The tilting head of a quadcopter's camera needs a housing for a camera module (23 mm square bezel 2 mm thick, 19 mm body, 14.3 mm deep in all) and the servo that tilts it; 500 a year, outdoors. From the middle of the tilt axis, x to the left, y rearward and z up, the servo's body spans x -13.5 to 9, y ±6.1 and z -17.4 to 5.4, its lugs reach z -22.2 to 10.2, and its 11.6 mm tower points right along the axis, with a 5.5 mm boss under it at z = -5.9 that reaches x = -17.5; it slides in from behind on a lid that meets the case at y = 7, with screws at (±13, 14.5) in x and z and one from below at x = 12.2. A hollow M6 pivot 5.7 mm long seats at x = 23.4 and must squeeze a 4.8 x 4 mm seal onto the 2.6 mm lead inside it; yoke cheeks stand at x = ±24, and the ground is 41 mm below.

Pockets, bosses and a side gland in one small housing would need several slides in a mould, so it is printed in ASA, standing on its face, with 1.5 mm walls. Without the boss on its left side it measures 34 x 34.4 x 41.8 mm. Its farthest corner swings 36 mm from the axis, so it clears the ground by 5 mm at any tilt.

The module slides in from behind and its bezel stops in a fitted recess. Ahead of it a hood opens from 21 mm square to 31 x 28.5 mm and shades the lens. A slot in the right wall lets the servo's tower and the boss under it in from behind. The lower lug reaches below the inside floor, so the floor has a pocket 0.6 mm deep.

On the left a 12 mm boss takes an M6 insert, 5 mm long in a 6 mm deep hole, so the pivot's tip has room behind it. Its seal sits in a 4.9 mm bore with a conical floor, which closes the rubber on the lead. That bore is drilled, because a printed one wouldn't seal reliably.

CAD program (CadQuery, mm):

```python
"""Camera case."""

import math
import cadquery as cq

PILOT = 1.7
FIT = 0.25
CASE_HALF, CASE_FRONT, CASE_BACK, CASE_TOP, CASE_BOTTOM, CASE_WALL, CASE_EDGE = 17, -27.4, 7, 18.5, -23.3, 1.5, 0.8
LENS_Z, HOOD_MOUTH, HOOD_THROAT, HOOD_DEPTH = -7, (31, 28.5), 21, 3.5
BEZEL = 23
BEZEL_T = 2
BEZEL_Y = -23.2
SERVO_W = 12.2
LUG_POCKET = (-11.6, 0.5, 0.6)
TOWER_D = 11.6
IDLER_D = 5.5
IDLER_Z = -5.9
LID_SCREWS, FLOOR_SCREW_X, FLOOR_SINK = [(-13, 14.5), (13, 14.5)], 12.2, 0.4
YOKE_HALF = 27
YOKE_T = 3
END_PLAY = 0.6
LEAD_BORE = 3
GLAND_D = 12
GLAND_INSERT = (7, 5)
SEAL_SIZE = (4.8, 4)
SEAL_SQUEEZE = 1.1
SEAL_BORE, SEAL_CONE = 4.9, 118  # the seal's seat is drilled to size and depth, and its cone closes the squeezed seal on the lead
GLAND_RELIEF = 1  # the seal goes in through the insert's thread, and the pivot's tip follows it into this room behind the insert


def block(xs, ys, zs):
    """A box between three pairs of bounds."""
    size = [abs(b - a) for a, b in (xs, ys, zs)]
    return cq.Workplane("XY", origin=(min(xs), min(ys), min(zs))).box(*size, centered=False)


def post(x, y, diameter, start, end):
    """A round post along z."""
    return cq.Workplane("XY", origin=(x, y, start)).circle(diameter / 2).extrude(end - start)


def along_x(diameter, start, end, y=0, z=0):
    return cq.Workplane("YZ", origin=(start, y, z)).circle(diameter / 2).extrude(end - start)


def along_y(diameter, start, end, x=0, z=0):
    return cq.Workplane("XZ", origin=(x, start, z)).circle(diameter / 2).extrude(start - end)


INSIDE_X, INSIDE_TOP, INSIDE_BOTTOM = CASE_HALF - CASE_WALL, CASE_TOP - CASE_WALL, CASE_BOTTOM + CASE_WALL
GLAND_X, SLEEVE_SCREW = YOKE_HALF - YOKE_T - END_PLAY, GLAND_INSERT[1] + 0.7
SEAL_X = GLAND_X - SLEEVE_SCREW + SEAL_SQUEEZE - SEAL_SIZE[1]
CONE_DEPTH = (SEAL_BORE - LEAD_BORE) / 2 / math.tan(math.radians(SEAL_CONE / 2))
LEAD_X = SEAL_X - CONE_DEPTH - CASE_WALL


def case_blank(start, end):
    return block((-CASE_HALF, CASE_HALF), (start, end), (CASE_BOTTOM, CASE_TOP)).edges("|Y").fillet(CASE_EDGE)


seat, bezel = BEZEL_Y + BEZEL_T + 0.5, BEZEL / 2 + 0.2
hood = (
    cq.Workplane("XZ", origin=(0, CASE_FRONT, LENS_Z))
    .rect(*HOOD_MOUTH)
    .workplane(offset=-HOOD_DEPTH)
    .rect(HOOD_THROAT, HOOD_THROAT)
    .loft()
)
part = (
    case_blank(CASE_FRONT, CASE_BACK)
    .faces("<Y").edges().chamfer(0.4)
    .cut(block((-INSIDE_X, INSIDE_X), (seat, CASE_BACK), (INSIDE_BOTTOM, INSIDE_TOP)))
    .cut(block((-bezel, bezel), (BEZEL_Y, seat), (LENS_Z - bezel, LENS_Z + bezel)))
    .cut(hood)
    .cut(block((-HOOD_THROAT / 2, HOOD_THROAT / 2), (CASE_FRONT + HOOD_DEPTH, BEZEL_Y), (LENS_Z - HOOD_THROAT / 2, LENS_Z + HOOD_THROAT / 2)))
)
for x, z in LID_SCREWS:
    part = part.union(block((x - math.copysign(2.7, x), math.copysign(INSIDE_X, x)), (seat, CASE_BACK), (z - 2.7, INSIDE_TOP)))
    part = part.cut(along_y(PILOT, CASE_BACK - 7, CASE_BACK, x, z))

part = (
    part.union(block((LEAD_X, INSIDE_X), (-4.5, 4.5), (-4.5, 4.5)))
    .union(along_x(GLAND_D, INSIDE_X, GLAND_X))
    .cut(along_x(LEAD_BORE, LEAD_X, SEAL_X))
    .cut(along_x(SEAL_BORE, SEAL_X, GLAND_X))
    .cut(along_x(GLAND_INSERT[0], GLAND_X - GLAND_INSERT[1] - GLAND_RELIEF, GLAND_X))
    .cut(cq.Workplane(obj=cq.Solid.makeCone(SEAL_BORE / 2, LEAD_BORE / 2, CONE_DEPTH, cq.Vector(SEAL_X, 0, 0), cq.Vector(-1, 0, 0))))
)

for z, diameter in ((0, TOWER_D + 2 * FIT), (IDLER_Z, IDLER_D + 2 * FIT)):
    part = part.cut(cq.Workplane("YZ", origin=(-CASE_HALF, 5, z)).slot2D(10 + diameter, diameter).extrude(CASE_WALL))

result = (
    part.cut(block((LUG_POCKET[0], LUG_POCKET[1] + FIT), (-SERVO_W / 2 - 0.4, CASE_BACK), (INSIDE_BOTTOM - LUG_POCKET[2], INSIDE_BOTTOM)))
    .cut(post(FLOOR_SCREW_X, 0, 2.5, CASE_BOTTOM, INSIDE_BOTTOM))
    .cut(post(FLOOR_SCREW_X, 0, 4.6, CASE_BOTTOM, CASE_BOTTOM + FLOOR_SINK))
)
```
